Please design the roof of an electrical box on a glass lifter, 150 a year. The box is welded from 2 mm sheet, with a 6 mm thick frame round its open front. It is 236 mm wide and, with the frame, 180 mm deep, measured out from the post that it hangs on. Two vacuum gauges with 63 mm dials stand on the roof, side by side, on G1/4 pipes (13.16 mm over the thread) with a 19 mm hexagon on top of the roof and a lock nut underneath. A switch of 22 mm diameter hangs on each pipe, down to 55 mm below the roof. Inside, a motor controller reaches 73 mm out from the post and up to 30 mm below the roof, and its leads come off the front near the middle. The machine works outdoors at times.

The switches decide where the holes go. They hang lower than the controller's top edge, so they have to pass in front of it. I put both pipes 95 mm out from the post: the 22 mm switch then begins at 84 mm and clears the controller by 11.

Sideways the pipes are 45 mm from the middle. That leaves 27 mm between the dials above and 68 mm between the switches below, where the controller's leads come out.

The holes are 13.5 mm, a close fit on the thread, so the lock nut covers the gap. It doesn't keep rain out, though, and the switches hang right below. Each pipe needs a G1/4 bonded sealing washer between its hexagon and the roof.

The roof is a flat laser-cut blank of 2 mm DC01, the same thickness as the walls, which makes an even weld. It measures the full 236 × 180 mm and lies on top of the walls and the frame, so the weld runs round the outside edge and, with the pipes sealed, rain meets a closed top.

CAD program (CadQuery, mm):

```python
"""Electric box top."""

import cadquery as cq

SKIN = 2
BOX_W = 236
BOX_D = 174
BOX_FRAME = 6
GAUGE_AT = [(45, 95), (-45, 95)]

lid = (
    cq.Workplane("XY")
    .box(BOX_W, BOX_D + BOX_FRAME, SKIN, centered=(True, False, False))
    .edges("|Z")
    .fillet(2)
)

result = (
    lid.faces(">Z")
    .workplane(origin=(0, 0, SKIN))
    .pushPoints(GAUGE_AT)
    .hole(13.5)
)
```
